- Main floor beam of an equipment platform. Three of them lie side by side, 2,550 mm apart.
- Datum: the beam's front end, y = 0. It fits between two cross beams 5,600 mm apart.
- It rests on column heads, 220 mm square, centred at y = 0, 2,800 and 5,600. On the outer rows the beam lies 50 mm off the columns' centres.
- The floor plate lies 400 mm above the column heads.
- Joists, 80 mm wide and 200 mm deep, meet its sides at y = 867, 1,833, 2,800, 3,767 and 4,733, with their tops level with its own.
- Load on the middle beam: 10 kN per metre, all included.
- No diagonal braces may stand below the platform.
- Dry hall. 36 a year.

The height from column head to floor sets the depth, 400 mm. I fill it with one box section, S235, 100 x 400 x 5 mm, sawn square to 5,600 mm, welded in place and painted.

A box has two flat sides, so joists butt straight against it without cleats. It also resists the twist that comes when one side is loaded alone, or when the beam sits off its column's centre.

Strength is no problem. Between columns, 10 kN/m over 2.8 m gives 9.8 kN m. The section modulus is about 430,000 mm³, so the stress is 23 MPa. The depth earns its place sideways: without braces, only the corners between beams and columns keep the platform from swaying, and a deep beam holds the column heads almost square.

The part in CadQuery (millimetres):

```python
"""Platform side beam. It lies along X from its front end, so x here is the brief's y; z = 0 is at half its height."""

import cadquery as cq

PLATFORM = (-4050, 1150, 16110, 21910)  # its corners
PLATFORM_BEAM = (100, 400, 5)


def span(box, k, tube):
    """The clear distance between the two end members of a frame, here the cross beams, along x (0) or y (1)."""
    return box[2 * k + 1] - box[2 * k] - 2 * tube[0]


length = span(PLATFORM, 1, PLATFORM_BEAM)

w, h, wall = PLATFORM_BEAM
bore = (
    cq.Workplane("YZ")
    .rect(w - 2 * wall, h - 2 * wall)
    .extrude(length)
    .edges("|X")
    .fillet(wall)
)
tube = (
    cq.Workplane("YZ")
    .rect(w, h)
    .extrude(length)
    .edges("|X")
    .fillet(2 * wall)
    .cut(bore)
)

result = tube
```
